This cover closes the greased chain drive on the left of a tracked robot's hull, five a year, against mud and rinsing water. With zero at the sprocket axis on the hull's face, x toward the pinion, y toward the ground and z outward, an 08B chain centred at z = 18 runs round 25 teeth at x = 0 and 20 teeth at x = 199.8 (outer radii 56.6 and 46.5 mm), the pinion ends at z = 28, an 80 mm hub turns out through the cover in an 80 × 100 × 10 seal, and an M8 screw at x = 100, z = 15 pushes a 44 mm long shoe, whose back starts at y = 70.5, against the chain. A 20 mm post standing on the cover at x = 115 brings 0.5 kN at z = 169, while the track belt passes 62 mm above the pinion axis and its guide horns begin at z = 52.

The seal has to run true to the hub, and a post pulls on the cover, so I mill it from 6061 plate rather than fold it. Seal bore and dowel holes are finished in one set-up.

The outside follows the chain with radii of 70 and 60 mm. That keeps it under the belt at the pinion, and 10 mm walls leave about 3.5 mm round the chain. At 40 mm high it stays 12 mm short of the horns. The cavity is 30 mm deep, 2 mm past the pinion, and the 10 mm roof is just the seal's width.

A bulge on the ground side reaches y = 82, so the shoe can start 1.5 mm off its floor. The wall there is tapped M8 for the screw. Six M5 screws go down through the walls, two 5 mm dowels set the position, and the wall's end face is the land for sealant. A 9 mm hole in the roof takes the post's screw from inside. The finish is anodised.

CAD program (build123d, mm):

```python
"""Chain case left."""

import math
from types import SimpleNamespace
from build123d import *

RIGHT = -1
CLEAR = {3: 3.4, 4: 4.5, 5: 5.5, 6: 6.6, 8: 9, 10: 11}
DOWEL_FREE = 0.02
DRIVE_CHAIN_SIZES = dict(pitch=12.7, roller=8.51, inner=7.75, plate=3.2, high=11.8, big=25, small=20, links=54)  # ISO 606 08B-1
CASE_H, CASE_WALL, CASE_RADII, CASE_SEAL = 40, 10, (70, 60), (80, 100, 10)
CASE_BULGE, CASE_DOWEL = (40, 82, 30), (5, 16)  # bulge: its flat, how far below the chain's centre line, radius
STAY_POST_X = 115
DOWN = (Align.CENTER, Align.CENTER, Align.MAX)


def polar(radius, angle, centre=(0, 0)):
    return centre[0] + radius * math.cos(math.radians(angle)), centre[1] + radius * math.sin(math.radians(angle))


def frame(origin, z=(0, 0, 1), x=None):
    return Location(Plane(origin, x_dir=x or ((0, 1, 0) if abs(Vector(z).X) > 0.01 else (1, 0, 0)), z_dir=z))


def spots(points, z=0):
    return [Pos(x, y, z) for x, y in points]


def face_up(edges):
    face = Face(Wire.combine(edges)[0])
    return face if face.normal_at().Z > 0 else -face


def tangents(wheels):
    """For circles (x, y, radius) in anticlockwise order: the angle at which a taut band meets each, and its wrap."""
    leaves = [math.degrees(math.atan2(b[1] - a[1], b[0] - a[0]) - math.acos((a[2] - b[2]) / math.dist(a[:2], b[:2]))) for a, b in zip(wheels, wheels[1:] + wheels[:1])]
    return [(leaves[k - 1], (leaves[k] - leaves[k - 1]) % 360) for k in range(len(wheels))]


def wrapped(wheels, more=0):
    """The face inside a taut band round these circles."""
    arcs = [[polar(w[2] + more, meets + wrap * f, w) for f in (0, 0.5, 1)] for w, (meets, wrap) in zip(wheels, tangents(wheels))]
    return face_up([Edge.make_three_point_arc(*a) for a in arcs] + [Edge.make_line(a[2], b[0]) for a, b in zip(arcs, arcs[1:] + arcs[:1])])


def drill(places, d, depth):
    """Holes that go down from each place."""
    with Locations(*places):
        Cylinder(d / 2, depth, align=DOWN, mode=Mode.SUBTRACT)


def about(size, centre=0):
    return centre - size / 2, centre + size / 2


def chain_drive(pitch, roller, inner, plate, high, big, small, links):
    """A roller chain round a wheel of big teeth at the origin and a pinion on +x: centre distance, pins, and where a tooth gap lies on each."""
    r1, r2 = (pitch / 2 / math.sin(math.pi / n) for n in (big, small))
    centres = pitch * links / 3
    for _ in range(30):
        lean = math.asin((r1 - r2) / centres)
        run = (links - big * (0.5 + lean / math.pi) - small * (0.5 - lean / math.pi)) / 2
        centres = run * pitch / math.cos(lean)
    a, wrap, pins = math.degrees(lean), small * (0.5 - lean / math.pi), []
    for s in range(links):
        if s < run:
            pins.append(polar(s * pitch, -a, polar(r1, 90 - a)))
        elif s < run + wrap:
            pins.append(polar(r2, 90 - a - (s - run) * 360 / small, (centres, 0)))
        elif s < 2 * run + wrap:
            pins.append(polar((s - run - wrap) * pitch, 180 + a, polar(r2, a - 90, (centres, 0))))
        else:
            pins.append(polar(r1, a - 90 - (s - 2 * run - wrap) * 360 / big))
    return SimpleNamespace(pitch=pitch, roller=roller, inner=inner, plate=plate, high=high, big=big, small=small, radii=(r1, r2), centres=centres,
                           pins=pins, big_turn=90 - a, small_turn=90 - a + run * 360 / small, tooth=round(0.92 * inner, 1))


DRIVE_CHAIN = chain_drive(**DRIVE_CHAIN_SIZES)
CASE_ENDS = [(0, 0, CASE_RADII[0]), (DRIVE_CHAIN.centres, 0, CASE_RADII[1])]
CASE_LINE = [CASE_ENDS[0], *((x, CASE_BULGE[2] - CASE_BULGE[1], CASE_BULGE[2]) for x in about(CASE_BULGE[0], DRIVE_CHAIN.centres / 2)), CASE_ENDS[1]]
CASE_DOWELS = [polar(end[2] - CASE_WALL / 2, a, end) for end, a in zip(CASE_ENDS, (135, 45))]
CASE_SCREWS = [polar(end[2] - CASE_WALL / 2, a, end) for end, angles in zip(CASE_ENDS, ((90, 180, 270), (-65, 0, 85))) for a in angles]


def make_chain_case():
    """The right one; its bulge holds the shoe that tensions the chain."""
    with BuildPart() as case:
        extrude(wrapped(CASE_LINE), CASE_H)
        extrude(wrapped(CASE_LINE, -CASE_WALL), CASE_H - CASE_WALL, mode=Mode.SUBTRACT)
        Hole(CASE_SEAL[1] / 2)
        drill(spots(CASE_SCREWS, CASE_H), CLEAR[5], CASE_H)
        drill(spots(CASE_DOWELS, CASE_H), CASE_DOWEL[0] + DOWEL_FREE, CASE_H)
        drill([Pos(STAY_POST_X, 0, CASE_H)], CLEAR[8], CASE_WALL)
        drill([shoe_screw(RIGHT, CASE_BULGE[1])], 8, CASE_WALL)
    return case.part


def shoe_screw(side, out):
    """On the screw that pushes the shoe, this far out from the chain's centre line."""
    return frame((DRIVE_CHAIN.centres / 2, side * out, (CASE_H - CASE_WALL) / 2), (0, side, 0))


result = mirror(make_chain_case(), Plane.XZ)
```
